This part anchors a toggle latch to a box and carries the lever's pivot, a 3.5 mm pin 8.5 mm above the box face. Measured from that pin, the lever is a channel 21.8 mm wide inside. Closed, its underside is 13.8 mm above the box at 3.5 mm behind, falls rearward on a 173.8 mm radius, and needs a landing. At 138° open, the front edge of its back (closed: 3.5 mm behind, 6.5 mm above) must be stopped. Two 3.5 mm wire ends enter the channel 12 mm behind and 1 mm below. A 0.9 mm spring toe lies crosswise 8.6 mm behind, 0.2 to 8.2 mm right of centre and 3 mm above the box, pushing up with 8 N. The pin pulls forward with up to 630 N. M4 pan head screws go in with the lever raised. Wet use; 200,000 a year.

At this volume a progressive die can make every feature from one strip, so I use 1.2 mm stainless 304, tumbled and passivated. The part is a channel 21.2 mm wide, which leaves 0.3 mm on each side inside the lever. Its ears are rounded at 5 mm about the pin, with 3.7 mm holes; the bearing stress is 630 / (2 × 3.5 × 1.2) = 75 MPa. In front of each ear a sloping ledge meets the edge of the lever's back flat at 138°.

Behind the ears the walls drop to 5.1 mm, because the wire ends come down to 5.75 mm. The rear end turns up, 13 mm wide and 8.2 mm high, 47 mm behind the pin, and the closed lever lands on it. A 4 mm wide tab, lanced from the floor at 40°, holds the spring's toe down without another piece. Two 4.5 mm holes, 20 and 36 mm behind the pin, take the screws.

CAD program (OpenSCAD, mm):

```openscad
// Base. The origin lies on the box face, under the axis of the pivot holes; y runs forward and z up. The pin, pulled forward, sits 0.1 ahead of that axis.

$fn = 96;
eps = 0.01;

SHEET = 1.2; // lever and base
BEND_R = SHEET; // inside
CORNER_R = 0.8; // inside corners of punched outlines
PIVOT_Z = 8.5; // above the mounting face
PLAY = 0.2; // on the diameter of each pivot
OPEN = 138; // swing of the lever
LEVER_W = 24.2;
BACK_Z = 15;
SHOULDER_Y = -3.5;
ARCH_R = 175;
SIDE_PLAY = 0.3;
BASE_W = LEVER_W - 2 * (SHEET + SIDE_PLAY);
BASE_EAR_R = 5;
EAR_RAKE = 20; // the ears' rear edges
// the open stop reaches so far past the lever's back
LEDGE_SPARE = 0.5;
LEDGE_R = 0.6;
// low walls that clear the wire ends
BASE_REAR = -42;
BASE_WALL_Z = 5.1;
BASE_WALL_R = 2;
// ISO 273 medium clearance for M4 pan head screws
BASE_HOLES = [-20, -36];
BASE_HOLE_D = 4.5;
// upturned end that the closed lever lands on
STOP_W = 13;
STOP_Y = -47;
// tab raised from the floor, for the spring's toe
LANCE_X = 2.5;
LANCE_Y = -13;
LANCE_W = 4;
LANCE_L = 7;
LANCE_RISE = 40;
RIVET_D = 3.5;
RIVET_HOLE = RIVET_D + 0.1;
BEND_Z = SHEET + BEND_R;
APEX_Z = PIVOT_Z + BASE_EAR_R / tan(EAR_RAKE / 2);
RIVET_Y = -(RIVET_HOLE - RIVET_D) / 2;
BASE_Y = RIVET_Y - PLAY / 2;
STOP_Z = BACK_Z - ARCH_R + sqrt(pow(ARCH_R - SHEET, 2) - pow(BASE_Y + STOP_Y - SHOULDER_Y, 2));
LEDGE = [[cos(OPEN), sin(OPEN)], [-sin(OPEN), cos(OPEN)]]
    * [SHOULDER_Y - RIVET_Y, BACK_Z - PIVOT_Z + LEDGE_SPARE];
BASE_FRONT = LEDGE[0] + PLAY / 2;
LEDGE_Z = PIVOT_Z + LEDGE[1];
LEDGE_ROOT_Z = LEDGE_Z + (BASE_FRONT - BASE_EAR_R) * tan(OPEN - 90);
BASE_WALL = [
    [BASE_FRONT, -eps],
    [BASE_FRONT, LEDGE_Z, LEDGE_R],
    [BASE_EAR_R, LEDGE_ROOT_Z, LEDGE_R],
    [BASE_EAR_R, APEX_Z, BASE_EAR_R],
    [BASE_EAR_R - (APEX_Z - BASE_WALL_Z) * tan(EAR_RAKE), BASE_WALL_Z, BASE_WALL_R],
    [BASE_REAR, BASE_WALL_Z, BASE_WALL_R],
    [BASE_REAR, -eps],
];

function point(c) = [c[0], c[1]];
function unit(v) = v / norm(v);

// arc of radius r that rounds corner b on the way from a to c
function arc(a, b, c, r) =
    let (
        u = unit(a - b),
        v = unit(c - b),
        half = acos(u * v) / 2,
        side = sign(cross(b - a, c - b)),
        centre = b + unit(u + v) * r / sin(half),
        start = atan2(side * u[0], -side * u[1]),
        sweep = side * (180 - 2 * half),
        steps = ceil($fn * abs(sweep) / 360)
    )
    [for (i = [0:steps]) centre + r * [cos(start + sweep * i / steps), sin(start + sweep * i / steps)]];

// polygon of [x, y] or [x, y, radius] corners
module rounded(corners) {
    n = len(corners);
    polygon([
        for (i = [0:n - 1])
            let (c = corners[i])
            each len(c) == 3
                ? arc(point(corners[(i + n - 1) % n]), point(c), point(corners[(i + 1) % n]), c[2])
                : [c]
    ]);
}

// profile in y and z, extruded to both sides of x = 0
module across_x(width) {
    rotate([90, 0, 90])
        linear_extrude(width, center = true)
            children();
}

module trough(width, floor_z, r, top) {
    rounded([
        [-width / 2, top],
        [-width / 2, floor_z, r],
        [width / 2, floor_z, r],
        [width / 2, top],
    ]);
}

module channel() {
    translate([0, BASE_FRONT + eps, 0])
        rotate([90, 0, 0])
            linear_extrude(BASE_FRONT - BASE_REAR + 2 * eps)
                difference() {
                    trough(BASE_W, 0, BEND_Z, APEX_Z);
                    trough(BASE_W - 2 * SHEET, SHEET, BEND_R, APEX_Z + eps);
                }
}

module stop() {
    across_x(STOP_W)
        rounded([
            [BASE_REAR + eps, 0],
            [BASE_REAR + eps, SHEET],
            [STOP_Y + SHEET, SHEET, BEND_R],
            [STOP_Y + SHEET, STOP_Z],
            [STOP_Y, STOP_Z],
            [STOP_Y, 0, BEND_Z],
        ]);

    // inside corners beside the stop
    for (side = [0, 1])
        mirror([side, 0, 0])
            translate([STOP_W / 2, BASE_REAR, 0])
                linear_extrude(SHEET)
                    difference() {
                        translate([-eps, -CORNER_R])
                            square(CORNER_R + eps);
                        translate([CORNER_R, -CORNER_R])
                            circle(CORNER_R);
                    }
}

module tab() {
    tip_y = LANCE_Y + LANCE_L * cos(LANCE_RISE);
    tip_z = SHEET / 2 + LANCE_L * sin(LANCE_RISE);
    across_y = SHEET / 2 * sin(LANCE_RISE);
    across_z = SHEET / 2 * cos(LANCE_RISE);
    miter = SHEET / 2 * tan(LANCE_RISE / 2);
    translate([LANCE_X, 0, 0])
        across_x(LANCE_W)
            rounded([
                [LANCE_Y - SHEET, 0],
                [LANCE_Y + miter, 0, SHEET * 3 / 2],
                [tip_y + across_y, tip_z - across_z],
                [tip_y - across_y, tip_z + across_z],
                [LANCE_Y - miter, SHEET, SHEET / 2],
                [LANCE_Y - SHEET, SHEET],
            ]);
}

module base() {
    difference() {
        union() {
            // ears and low walls
            intersection() {
                channel();
                across_x(BASE_W + 2 * eps)
                    rounded(BASE_WALL);
            }
            stop();
        }

        translate([0, 0, PIVOT_Z])
            rotate([0, 90, 0])
                cylinder(d = RIVET_D + PLAY, h = BASE_W + 2 * eps, center = true);

        for (y = BASE_HOLES)
            translate([0, y, -eps])
                cylinder(d = BASE_HOLE_D, h = SHEET + 2 * eps);

        // window of the tab
        translate([LANCE_X - LANCE_W / 2, LANCE_Y, -eps])
            cube([LANCE_W, LANCE_L, SHEET + 2 * eps]);
    }

    // tab for the spring, out of its window
    tab();
}

base();
```
